This shield closes the fan end of a small IP54 motor and carries the rear bearing. All distances run rearward from the frame's end face, which has a 104 mm bore and three M5 threads on a 122 mm circle at 30, 150 and 270 degrees. The 15 x 35 x 11 ball bearing lies from 6 to 17 mm and must slide in its seat, pressed forward by a wave washer that works in 2 mm. A 15 x 25 x 5 lip seal lies from 21.5 to 26.5 mm, and the fan starts at 33 mm. The coil ends project 1 mm, up to 90 mm across. A sheet cowl of 133 mm inside diameter is held by three radial M4 screws 8 mm from the datum, at 90, 210 and 330 degrees; cooling air has to get past the shield to the frame. Loads are the rotor's weight and the washer's light push. Plan for 1,000 a year.

Air must pass between shield and cowl, so the body is kept to about 108 mm, and only six ears reach out to the cowl. Three take the frame screws, and three between them have M4 threads for the cowl. The ears are turned to 132.6 mm, which lets the cowl slide over them.

A356, gravity die cast, carries the light load and conducts heat; all ears and hollows draw along the axis.

The shield is 27 mm long, which leaves 6 mm to the fan. A 44 mm hub holds the bearing in a 35 mm bore, with a shoulder 2 mm behind the bearing for the wave washer and the seal's seat beyond it. The web is 5 mm thick, and the 96 mm hollow clears the coil ends. The 103.97 mm frame spigot and the bearing seat are turned in one set-up, because together they centre the rotor in the stator.

The part in FreeCAD (millimetres):

```python
"""Rear shield. z = 0 is its outer face, at the fan, and z runs forward; the frame's end face lies at z = 27.
FRAME_Z, REAR_Z and COWL_SCREW_Z alone run rearward from the motor's flange face."""

import FreeCAD as App
import Part
from FreeCAD import Vector
from math import radians, tan

FILLET = 3
EDGE = 0.5                                  # broken edges
CENTRING = 0.03
PITCH = {4: 0.7, 5: 0.8, 6: 1, 8: 1.25}     # ISO 261 coarse
FLANGE_D = 160
DIE_DRAFT, SKIN = 2, 1.5                    # gravity die castings
FRAME_D = 112
FRAME_Z = (30, 145)
LUG_CIRCLE = 122
LUG_ANGLES = (30, 150, 270)
TIE_HOLE = 5.5
COWL_D = 135
COWL_T = 1
COWL_SCREW_Z = 153
COWL_ANGLES = (90, 210, 330)
LUG_D = COWL_D - 2 * COWL_T - 0.4           # the drawn cowl slides over it
M4 = 4
M4_TAP = 9
M4_DRILL = 10.5
BALL_BEARING, MOTOR_SEAL = (15, 35, 11), (15, 25, 5)    # ISO 15, 6202; DIN 3760
REAR_L, EAR_L, EAR_SIZE, SHIELD_WEB, SHIELD_ROOM, SHIELD_SPIGOT = 27, 14, (17, 12), 5, 96, 4
SHIELD_HUB_D = 44
SHIELD_HUB_L = 21
SHOULDER_Z = 8
SHIELD_BORES = [(BALL_BEARING[1] / 2 + EDGE, SHIELD_HUB_L), (BALL_BEARING[1] / 2, SHIELD_HUB_L - EDGE), (BALL_BEARING[1] / 2, SHOULDER_Z),
                (MOTOR_SEAL[1] / 2 + 2, SHOULDER_Z), (MOTOR_SEAL[1] / 2 + 2, SHOULDER_Z - 1.5), (MOTOR_SEAL[1] / 2 + EDGE, SHOULDER_Z - 1.5),
                (MOTOR_SEAL[1] / 2, SHOULDER_Z - 2.5), (MOTOR_SEAL[1] / 2, -1)]
REAR_Z = FRAME_Z[1] + REAR_L
STATOR_D = 104
ORIGIN, Z_AXIS = Vector(0, 0, 0), Vector(0, 0, 1)
ON_EARS = [App.Placement(ORIGIN, App.Rotation(Z_AXIS, a))
           * App.Placement(Vector(LUG_D / 2, 0, REAR_Z - COWL_SCREW_Z), App.Rotation(Vector(0, 1, 0), 90)) for a in COWL_ANGLES]


def tie_screws():
    hole = Part.makeCylinder(TIE_HOLE / 2, REAR_L + SHIELD_SPIGOT, Vector(LUG_CIRCLE / 2, 0, 0))
    return [hole.rotated(ORIGIN, Z_AXIS, a) for a in LUG_ANGLES]


def revolved(*section):
    """A solid of revolution from its (radius, z) corners."""
    points = [Vector(r, 0, z) for r, z in section]
    face = Part.Face(Part.makePolygon(points + points[:1]))
    return face.revolve(ORIGIN, Z_AXIS, 360)


def rims(shape, z):
    """The circular edges at a height."""
    return [e for e in shape.Edges if isinstance(e.Curve, Part.Circle) and abs(e.Curve.Center.z - z) < 1e-5]


def drilled(d, depth):
    """A blind hole with the drill's point, from z = 0 down."""
    return revolved((0, 0), (0, -depth - d / 2 * tan(radians(20))), (d / 2, -depth), (d / 2, 0))


def tapped(d, tap, drill):
    """A blind tapped hole, from z = 0 down."""
    thread = Part.makeCylinder(d / 2, tap, Vector(0, 0, -tap))
    return thread.fuse(drilled(d - PITCH[d], drill)).removeSplitter()


def shield_room(length):
    """What the die leaves open inside a shield: the room for the coil ends, and the hub's cored hole."""
    top, room, hub = length + SHIELD_SPIGOT + SKIN, SHIELD_ROOM / 2, SHIELD_HUB_D / 2
    seat, seal = BALL_BEARING[1] / 2 - SKIN, MOTOR_SEAL[1] / 2 - SKIN
    hollow = revolved((0, 0), (seal - 0.4, 0), (seal, SHOULDER_Z + SKIN), (seat - 0.5, SHOULDER_Z + SKIN), (seat, SHIELD_HUB_L), (hub, SHIELD_HUB_L),
                      (hub + 1, SHIELD_WEB), (room - 1, SHIELD_WEB), (room, top), (0, top))
    hollow = hollow.makeFillet(FILLET, rims(hollow, SHIELD_WEB))
    return hollow.makeFillet(SKIN, [e for e in rims(hollow, SHOULDER_Z + SKIN) if e.Curve.Radius > seal + 1])


def shield_spigot(length):
    """The turned spigot that enters the frame, and the joint face, from the open end outward."""
    r, top = (STATOR_D - CENTRING) / 2, length + SHIELD_SPIGOT
    return [(r - EDGE, top), (r, top - EDGE), (r, length), (FLANGE_D / 2, length)]


def ear_outline(inset, z):
    """The ear's rounded rectangle, drawn in by the draft."""
    x, y = EAR_SIZE[0] / 2 - 2, EAR_SIZE[1] / 2 - 2
    corners = [Part.makeCircle(2 - inset, Vector(cx, cy, z), Z_AXIS, a, a + 90)
               for cx, cy, a in ((x, y, 0), (-x, y, 90), (-x, -y, 180), (x, -y, 270))]
    edges = []
    for corner, following in zip(corners, corners[1:] + corners[:1]):
        edges += [corner, Part.makeLine(corner.Vertexes[-1].Point, following.Vertexes[0].Point)]
    return Part.Wire(edges)


def rear_casting():
    """The rear shield with its stock. It parts at the joint face."""
    joint, body = REAR_L + SKIN, FRAME_D / 2
    depth = EAR_L + SKIN
    ear = Part.makeLoft([ear_outline(depth * tan(radians(DIE_DRAFT)), joint - depth), ear_outline(0, joint)], True, True)
    ear.translate(Vector(LUG_D / 2 + SKIN - EAR_SIZE[0] / 2, 0, 0))
    ears = [ear.rotated(ORIGIN, Z_AXIS, a) for a in LUG_ANGLES + COWL_ANGLES]
    shield = revolved((0, 0), (body - 3, 0), (body - 2, joint), (STATOR_D / 2 + 1.2, joint + SHIELD_SPIGOT), (0, joint + SHIELD_SPIGOT))
    shield = shield.makeFillet(2 * FILLET, rims(shield, 0))
    return shield.multiFuse(ears).removeSplitter().cut(shield_room(REAR_L))


shield = rear_casting()
shield = shield.common(revolved((SHIELD_BORES[0][0], REAR_L + SHIELD_SPIGOT), *SHIELD_BORES, (LUG_D / 2, -1), (LUG_D / 2, REAR_L), *shield_spigot(REAR_L)[2::-1]))
shield = shield.cut(tie_screws())
screw_hole = tapped(M4, M4_TAP, M4_DRILL)
shield = shield.cut([screw_hole.transformed(place.toMatrix()) for place in ON_EARS])

result = shield.removeSplitter()
Part.show(result)
```
